All distances run outward from the hull's outer face, along the sprocket axis.

- Carries the drive shaft of one track outside the hull of a 450 kg robot.
- Hull: 12 mm plate with a bore of 90.3 mm and six 9 mm holes on a 114 mm circle. The gearmotor behind it has matching M8 threads.
- Shaft: two 6208 bearings (40 × 80 × 18), at −10 to 8 mm and 101 to 119 mm, with a 50 × 80 × 8 lip seal outside them. A spacer of 49 mm diameter turns between the bearings. The shaft's 100 mm flange begins at 132 mm.
- The sprocket turns round the housing; its bore is 136 mm from 106 mm outward.
- Load: up to 4 kN across the shaft at 87.5 mm, from track pull and the machine's weight.
- Mud, salt and washing.
- 80 a year.

Everything here is concentric, so I turn the housing from 6061 bar, with a flange and a long hollow nose. The track's line falls between the bearings, and the outer one takes about 3.2 kN.

A 90 mm spigot centres the housing in the hull. The flange is 134 mm across and 12 mm thick, enough for M8 cap heads on the 114 mm circle. The nose is 94 mm outside, which leaves 7 mm of wall round the outer bearing and 21 mm of air to the sprocket.

At the flange's root the moment is 3.2 kN × 98 mm = 314 N m. On a section of 94 by 73 mm that is 6 MPa, so aluminium is ample.

The bore narrows to 73 mm between the seats, giving each outer ring a shoulder. Both seats are N7, and the outer one runs on to hold the seal. The nose ends at 129 mm, 3 mm short of the shaft's flange.

The part in build123d (millimetres):

```python
"""Drive housing. z runs outward along the sprocket axis from the middle of the robot; the hull's outer face is at z = 195."""

import math
from typing import NamedTuple
from build123d import *

HULL_HALF = 195
HULL_SIDE = 12
DRIVE_PILOT = 90
PITCH = {3: 0.5, 4: 0.7, 5: 0.8, 6: 1, 8: 1.25, 10: 1.5, 12: 1.75, 16: 2}
CLEARANCE = {3: 3.4, 4: 4.5, 5: 5.5, 6: 6.6, 8: 9, 10: 11}
CAP_HEAD = {3: 5.5, 4: 7, 5: 8.5, 6: 10, 8: 13, 10: 16}
N7 = -0.024
X, Y, Z = Vector(1, 0, 0), Vector(0, 1, 0), Vector(0, 0, 1)
CUT = Mode.SUBTRACT


def frame(at=(0, 0, 0), z=Z, x=None):
    """A place whose z axis points along z."""
    z = Vector(z)
    return Plane(origin=at, z_dir=z, x_dir=x or (Y if abs(z.X) > 0.99 else X - z * z.dot(X) / z.dot(z))).location


def polar(radius, angle, centre=(0, 0)):
    return centre[0] + radius * math.cos(math.radians(angle)), centre[1] + radius * math.sin(math.radians(angle))


def circle_of(diameter, count, start=0, centre=(0, 0)):
    return [polar(diameter / 2, start + 360 * k / count, centre) for k in range(count)]


def outline(corners):
    """A face through corners (x, y), or (x, y, radius) where they are rounded."""
    points, bends = [Vector(c[0], c[1]) for c in corners], []
    for k, corner in enumerate(corners):
        here = points[k]
        back, ahead = (points[k - 1] - here).normalized(), (points[(k + 1) % len(points)] - here).normalized()
        radius, half = corner[2] if len(corner) > 2 else 0, math.radians(back.get_angle(ahead)) / 2
        middle = here + (back + ahead).normalized() * (radius / math.sin(half) - radius) if radius else None
        bends.append((here + back * radius / math.tan(half), middle, here + ahead * radius / math.tan(half)))
    edges = []
    for (start, middle, end), after in zip(bends, bends[1:] + bends[:1]):
        if middle is not None:
            edges.append(Edge.make_three_point_arc(start, middle, end))
        if (after[0] - end).length > 1e-5:
            edges.append(Edge.make_line(end, after[0]))
    return Face(Wire(edges))


def steps(start, *sizes):
    """A stepped profile (diameter, z): each size holds from the last z up to its own."""
    ends = [start, *(z for _, z in sizes)]
    return [(d, z) for (d, _), pair in zip(sizes, zip(ends, ends[1:])) for z in pair]


def turned(outside, inside=None, lead=0.5, at=Location(), mode=Mode.ADD):
    """Revolves a profile of diameters about z, with a lead-in chamfer on each square outer edge."""
    inside = inside or [(0, outside[0][1]), (0, outside[-1][1])]
    points, corners = [Vector(p[0] / 2, p[1]) for p in outside + inside[::-1]], []
    for k, (here, given) in enumerate(zip(points, outside + inside[::-1])):
        back, ahead = points[k - 1] - here, points[(k + 1) % len(points)] - here
        if lead and here.X and len(given) == 2 and abs(back.dot(ahead)) < 1e-6 and ahead.cross(back).Z > 0 and min(back.length, ahead.length) > 2.5 * lead:
            corners += [tuple(here + way.normalized() * lead)[:2] for way in (back, ahead)]
        else:
            corners.append((here.X, here.Y, *given[2:]))
    revolve(at * (Plane.XZ * outline(corners)), Axis.Z.located(at), mode=mode)


def drill(points, way, diameter, depth):
    """Holes that enter at points, against the direction way."""
    with Locations(*(frame(p, way) for p in points)):
        Cylinder(diameter / 2, depth, align=(Align.CENTER, Align.CENTER, Align.MAX), mode=CUT)


def tapped(points, way, size, depth, blind=True):
    """Threaded holes; a blind one is drilled two pitches further."""
    drill(points, way, size, depth)
    if blind:
        drill(points, way, round(size - PITCH[size] + 0.01, 1), depth + 2 * PITCH[size])


def thread(size, start, end, male=True, pitch=None):
    return {"male": male, "d": size, "pitch": pitch or PITCH[size], "from": list(Vector(start)), "to": list(Vector(end))}


class Screws(NamedTuple):
    """A pattern of like screws: where their heads bear, the way that the heads point, and the thickness clamped."""

    kind: str
    size: int
    length: int
    points: list
    way: Vector
    grip: float
    through: float = 0  # thickness of the tapped piece, if its holes go right through

    @property
    def tap_end(self):
        """The tap goes a pitch and a half past the tip."""
        return self.length + math.ceil(3 * PITCH[self.size]) / 2

    def below(self, depth):
        return [Vector(p) - self.way * depth for p in self.points]

    def seen_from(self, place):
        back = place.inverse()
        return self._replace(points=[(back * Pos(p)).position for p in self.points], way=(back * Pos(self.way)).position - back.position)

    def clear(self, sunk=0):
        """Clearance holes, countersunk or counterbored as the head needs."""
        drill(self.points, self.way, CLEARANCE[self.size], self.grip)
        if sunk:
            drill(self.below(-sunk), self.way, CAP_HEAD[self.size] + 1, sunk)
        if self.kind == SUNK:
            with Locations(*(frame(p, self.way) for p in self.points)):
                Cone(0, 1.12 * self.size, 1.12 * self.size, align=(Align.CENTER, Align.CENTER, Align.MAX), mode=CUT)

    def tap(self):
        tapped(self.below(self.grip), self.way, self.size, self.through or self.tap_end - self.grip, not self.through)

    def threads(self):
        end = self.grip + self.through if self.through else self.tap_end
        return [thread(self.size, a, b, male=False) for a, b in zip(self.below(self.grip), self.below(end))]


CAP = "ISO4762"
SUNK = "ISO10642"


def level(points, z):
    return [(x, y, z) for x, y in points]


DRIVE_SCREWS = Screws(CAP, 8, 40, level(circle_of(114, 6), HULL_HALF + 12), Z, 12 + HULL_SIDE)
DRIVE_BEARINGS = (185, 296)

with BuildPart() as part:
    turned(steps(DRIVE_BEARINGS[0], (DRIVE_PILOT, HULL_HALF), (134, HULL_HALF + 12), (94, 324)), steps(DRIVE_BEARINGS[0], (80 + N7, DRIVE_BEARINGS[0] + 18.2), (73, DRIVE_BEARINGS[1]), (80 + N7, 324)), lead=1)
    DRIVE_SCREWS._replace(grip=12).clear()

result = part.part
```
